Please design the rear half of a cycloidal reducer's output carrier. It closes the carrier, holds one end of each crank and preloads the main bearings. 6,000 a year.

Depths run from its joint with the carrier's posts, away from the output.

- Posts: M8 threads at (0, ±43) and (±19, ±33), for screws 25 long that need at least 13 mm of thread. Dowels of 8 mm at (0, 30.5) and (3, -30.5) stand out 12.
- Main bearing: bore 115, 15 wide, with a ground spacer of at least 1 mm behind it, 130 across.
- Cranks at (±36, 0): cups 35 across, backs at 12.75, each followed by a 1.5 mm spacer and a 35 mm bore circlip. In half of the reducers the cranks pass through.
- A pinion 22.5 across may pass along the axis.
- Where the cranks pass through, gears turn from 20.5 on, and the casing round it is 133 across.

Half of the 1,029 N m peak crosses the joint. Play at the cups shows as backlash.

Everything here has to line up with the carrier. So this is a C45 forging, turned, bored and reamed in one set-up, and then ground screwed to its carrier, with which it stays as a pair.

It is 19.5 thick, which leaves 1 mm to the gears. The bearing seat is 115.015, a light press. A shoulder at 16 takes the 15 mm bearing and the 1 mm spacer.

The cup bores are 34.98, pressed, because 0.01 mm of play at 36 mm would add almost a minute of arc. Their circlip grooves, 37 across, leave 3 mm to the bearing seat and 1.5 mm to the 32 mm centre bore.

Screw heads are sunk so that they seat 11 mm from the joint. This gives 14 mm of thread in the posts and keeps the heads away from the gears. The dowel holes go right through at 8 mm.

The model, in CadQuery:

```python
"""Holding flange. The output is up, and the joint with the posts is at z = -23.5; the brief's depths run down from there."""

import cadquery as cq

LEAD = 0.5  # lead-in on bores, spigots and shaft ends
PRESS = 0.015  # a shaft stands this much over the bore of the ring that is pressed on it
CLEAR = {6: 6.6, 8: 9}  # ISO 273 clearance holes
HEAD_ROOM = {6: 11, 8: 14}  # counterbores for ISO 4762 heads
PIN_L = 23
MID = -12  # the plane between the two discs
RING_BOTTOM = MID - PIN_L / 2
MODULE = 1.5
PLANET_TEETH = 36
PINION_TEETH = 12
CRANK_R = MODULE * (PLANET_TEETH + PINION_TEETH) / 2
MAIN_BEARING = (115, 145, 15)
TAPER_BEARING = (15, 35, 11.75)
CUP_SEAT_D = TAPER_BEARING[1] - 0.02  # N6: the cups are pressed in, since any play of theirs is backlash at the output
CRANK_WASHER = (15, 28, 1)  # AS 1528
CUP_CLIP = (35, 37, 1.5, 3.4, 5.4)  # DIN 472
CLIP_PLAY = 0.1
ECCENTRIC_W = PIN_L / 2
CONE_AT = ECCENTRIC_W + CRANK_WASHER[2]
CUP_BACK = CONE_AT + TAPER_BEARING[2]
CRANK_SPACER = (29, 34.9, 1.5)  # ground to the stack with its cups pressed in, for 1 kN of preload
MAIN_SEAT_D = MAIN_BEARING[0] + PRESS
CENTRE_BORE = 32
POST_M = 8
POST_SCREWS = [(x, side * y) for side in (1, -1) for x, y in ((-19, 33), (0, 43), (19, 33))]
DOWEL_D = 8
DOWELS = [(0, 30.5), (3, -30.5)]
MAIN_SPACER = (115.6, 130, 1)  # ground to the stack and its preload, from 1 to 1.7 thick
HOLD_SHOULDER = RING_BOTTOM - MAIN_BEARING[2] - MAIN_SPACER[2]
HOLD_D, HOLD_END, HOLD_SCREW_SEAT = 130, -43, -34.5
CRANKS = [(CRANK_R, 0), (-CRANK_R, 0)]


def bored(d, top, bottom):
    """A through bore with a lead-in at each end."""
    return (
        cq.Workplane("XZ")
        .polyline([(0, top), (d / 2 + LEAD, top), (d / 2, top - LEAD), (d / 2, bottom + LEAD), (d / 2 + LEAD, bottom), (0, bottom)])
        .close()
        .revolve(360, (0, 0), (0, 1))
    )


HOLD_CLIP_AT = MID - CUP_BACK - CRANK_SPACER[2] - CUP_CLIP[2]

seat = (
    cq.Workplane("XY", origin=(0, 0, HOLD_SHOULDER))
    .circle(MAIN_SEAT_D / 2)
    .extrude(RING_BOTTOM - HOLD_SHOULDER)
    .faces(">Z")
    .edges()
    .chamfer(LEAD)
)
rim = (
    cq.Workplane("XY", origin=(0, 0, HOLD_END))
    .circle(HOLD_D / 2)
    .extrude(HOLD_SHOULDER - HOLD_END)
    .edges("%CIRCLE")
    .chamfer(LEAD)
)
flange = rim.union(seat).cut(bored(CENTRE_BORE, RING_BOTTOM, HOLD_END))

for x, y in CRANKS:
    flange = flange.cut(bored(CUP_SEAT_D, RING_BOTTOM, HOLD_END).translate((x, y, 0)))
flange = flange.cut(
    cq.Workplane("XY", origin=(0, 0, HOLD_CLIP_AT))
    .pushPoints(CRANKS)
    .circle(CUP_CLIP[1] / 2)
    .extrude(CUP_CLIP[2] + CLIP_PLAY)
)

flange = (
    flange.faces("<Z")
    .workplane(origin=(0, 0, HOLD_END))
    .pushPoints(POST_SCREWS)
    .cboreHole(CLEAR[POST_M], HEAD_ROOM[POST_M], HOLD_SCREW_SEAT - HOLD_END)
)

for x, y in DOWELS:
    flange = flange.cut(bored(DOWEL_D, RING_BOTTOM, HOLD_END).translate((x, y, 0)))

result = flange
```
